- Three of these hold the duct round an underwater thruster.
- Distances are from the thruster's axis, outward.
- Root: a reamed 6 mm socket in a titanium housing, floor at 12 mm and mouth at 20 mm. The reamer stops 0.5 mm short of the floor and leaves 5.8 mm there. The joint is filled with retaining compound.
- From 20 to 23.5 mm it passes a plastic ring with a 6.1 mm hole.
- Tip: a steel sleeve stands on its end at 46.9 mm. An M4 screw comes in through the sleeve and reaches down to 41 mm.
- Worst load: a knock on the duct's rim puts 220 N on one tip, along the thruster's axis.
- The struts stand in the flow to the propeller, so slim is good.
- Seawater.
- 600 a year, for 200 thrusters.

Bending decides this part. The knock acts 46.9 - 20 = 26.9 mm from the socket's mouth, and a rod of about 6 mm has a section modulus of 20.7 mm³: 220 x 26.9 / 20.7 = 286 MPa. Soft 316 would stay bent. Cold-drawn 316 yields at about 500 MPa and still suits seawater.

The M4 thread asks for the same 6 mm, which leaves 1 mm of wall round it. So the rod stays at bar size for most of its length, and the lathe only works on the ends.

It is 34.9 mm long. The first 9 mm are turned to 5.95 mm, which gives the compound its gap, with a 0.7 mm chamfer to enter the socket and to clear the narrower 0.5 mm at its floor. Nearly the full section stands in the socket, with no thread at the root, where the bending is greatest. The tip is tapped 7.5 mm deep, more than the 5.9 mm that the screw reaches.

The part in OpenSCAD (millimetres):

```openscad
// Strut. z = 0 is its root end, 12 mm from the thruster's axis, and z runs outward.

$fn = 96;

SLIP = 0.05;  // off a spigot that slides home or a seat that is glued
LEAD = 0.5;  // length of the slope from the turned root up to bar size
DRILL_POINT = 118;
PITCH = 0.7;  // M4, ISO 261 coarse
STRUT_TIP_R = 46.9;
STRUT_D = 6;  // to leave a wall round the M4 thread
STRUT_ROOT_R = 12;
STRUT_ROOT_L = 9;
STRUT_LEAD = 0.7;
STRUT_M = 4;
STRUT_TAPPED = 7.5;
STRUT_DRILLED = 9;
STRUT_L = STRUT_TIP_R - STRUT_ROOT_R;
eps = 0.01;

function point_length(d) = d / 2 / tan(DRILL_POINT / 2);

// A blind thread down from z = 0, with its tap drill.
module tapped_hole(m, pitch, tapped, drilled) {
    core = m - pitch;
    tip = drilled + point_length(core);
    rotate_extrude()
        polygon([
            [0, -tip],
            [core / 2, -drilled],
            [core / 2, -tapped],
            [m / 2, -tapped],
            [m / 2, eps],
            [0, eps]
        ]);
}

module strut() {
    root_r = (STRUT_D - SLIP) / 2;
    difference() {
        rotate_extrude()
            polygon([
                [0, 0],
                [root_r - STRUT_LEAD, 0],
                [root_r, STRUT_LEAD],
                [root_r, STRUT_ROOT_L],
                [STRUT_D / 2, STRUT_ROOT_L + LEAD],
                [STRUT_D / 2, STRUT_L],
                [0, STRUT_L]
            ]);
        translate([0, 0, STRUT_L])
            tapped_hole(STRUT_M, PITCH, STRUT_TAPPED, STRUT_DRILLED);
    }
}

strut();
```
